Each wheel of an outdoor robot needs a housing that joins gearmotor, axle and hull wall; 400 a year. It goes in from outside with the motor attached.

z runs outward from the wall's outer face. The wall is 10 mm thick with a 54 mm bore, four M5 threads on a 64 circle and an O-ring 71 x 2 in its face. The gearmotor's face is at z = -22: 25 mm pilot, 2.5 long, four M4 on a 35 circle. The 20 mm axle ends at z = -18 and carries two 20 x 47 x 14 bearings, starting at z = -15.5 and 28. Outboard come a DIN 472 circlip and a 20 x 47 x 7 lip seal.

The wheel turns round the housing: stay within 62 mm diameter beyond z = 45, and short of the hub at z = 52. A landing puts 2600 N on the wheel at z = 65. Gearbox shaft and axle must line up within 0.1 mm.

Alignment decides the shape. The bearings and the seal share one straight 47 mm bore, and the 25 mm pilot lies behind it, so a lathe cuts both from the outer end in one chucking. I turn it from 6061 bar and anodise it against the weather.

The inner bearing rests on a shoulder with a 41 mm opening. The outer one has 0.25 mm of end play to the circlip, so the two can't be jammed against each other.

Outside, a 53.96 mm spigot locates in the wall, and a 79 x 6 mm flange covers the O-ring and takes the four screws. These stand inside the O-ring and their threads run through the wall, so each gets a bonded seal, 9 mm across, under its head. The barrel is 54 mm: 3.5 mm of wall, 2.25 at the circlip groove. In a landing the outer bearing takes 2600 x 73.5 / 43.5 = 4.4 kN, 29 mm from the flange, which gives about 19 MPa there.

The gearmotor's screws go in through the bearing bore. They need button heads, 2.2 mm high, which sink into 8 mm counterbores, 3 mm deep, and stay 0.8 mm clear of the inner bearing. A cap screw's 4 mm head would foul it.

The part in FreeCAD (millimetres):

```python
"""Bearing housing. Carries gearmotor, bearings and seal in bores that are cut in one chucking, so that the gearbox's shaft and the axle line up."""

import math
import FreeCAD as App
import Part
from FreeCAD import Vector

MOTOR_PILOT = (25, 2.5)
MOTOR_PCD = 35
MOTOR_Z = -22
FLANGE_D = 79
FLANGE_T = 6
FLANGE_PCD = 64
WALL_BORE = 54
SPIGOT_D = WALL_BORE - 0.04
COUNTERBORE = (8, 3)
HOUSING_L = 51.5
BEARING = (20, 47, 14)  # 6204-2RS, C0 6.6 kN, a sliding fit in its H7 bore
BEARING_ZS = (-15.5, 28)  # the outer one takes 1.7 times the wheel's load, 4.4 kN in a landing
ABUTMENT = (41, 1)  # the housing's shoulder for the inner bearing's outer ring
END_PLAY = 0.25
CIRCLIP_T = 1.75  # DIN 472 47
BORE_GROOVE = (49.5, 1.85)
SEAL_Z = BEARING_ZS[1] + BEARING[2] + END_PLAY + CIRCLIP_T
CHAMFER = 0.5
EDGE = 0.3
CLEAR = {3: 3.4, 4: 4.5, 5: 5.5, 6: 6.6}
SIDES = (-1, 1)


def grid(width, depth, x=0, y=0):
    return [(x + i * width / 2, y + j * depth / 2) for i in SIDES for j in SIDES]


def bolt_circle(diameter):
    return grid(diameter / math.sqrt(2), diameter / math.sqrt(2))


def turned(*points):
    """Half a section, (radius, z), to revolve about z."""
    corners = [Vector(r, 0, z) for r, z in points]
    return Part.Face(Part.makePolygon(corners + corners[:1]))


def bore(part, places, diameter, depth):
    """Flat-bottomed holes down from each place, in the part."""
    return part.cut([Part.makeCylinder(diameter / 2, depth, Vector(x, y, z - depth)) for x, y, z in places])


def housing_profiles():
    """Outside of the housing from the gearbox's face outward, and its inside from the nose back."""
    c, z0, z1, shoulder = CHAMFER, MOTOR_Z, HOUSING_L, BEARING_ZS[0]
    spigot, flange, barrel, seat = SPIGOT_D / 2, FLANGE_D / 2, WALL_BORE / 2, BEARING[1] / 2
    abutment, floor, pilot = ABUTMENT[0] / 2, shoulder - ABUTMENT[1], MOTOR_PILOT[0] / 2
    outside = [(spigot - 1, z0), (spigot, z0 + 1), (spigot, 0), (flange - c, 0), (flange, c), (flange, FLANGE_T - c), (flange - c, FLANGE_T),
               (barrel, FLANGE_T), (barrel, z1 - 1), (barrel - 1, z1)]
    inside = [(seat + EDGE, z1), (seat, z1 - 1), (seat, shoulder), (abutment, shoulder), (abutment, floor), (pilot, floor), (pilot, z0 + c), (pilot + c, z0)]
    return outside, inside


outside, inside = housing_profiles()
housing = turned(*outside, *inside).revolve(Vector(0, 0, 0), Vector(0, 0, 1), 360)
housing = bore(housing, [(0, 0, SEAL_Z)], *BORE_GROOVE)
screws = [(x, y, BEARING_ZS[0]) for x, y in bolt_circle(MOTOR_PCD)]
housing = bore(housing, screws, CLEAR[4], BEARING_ZS[0] - MOTOR_Z)
housing = bore(housing, screws, *COUNTERBORE)
housing = bore(housing, [(x, y, FLANGE_T) for x, y in bolt_circle(FLANGE_PCD)], CLEAR[5], FLANGE_T)

result = housing.removeSplitter()
Part.show(result)
```
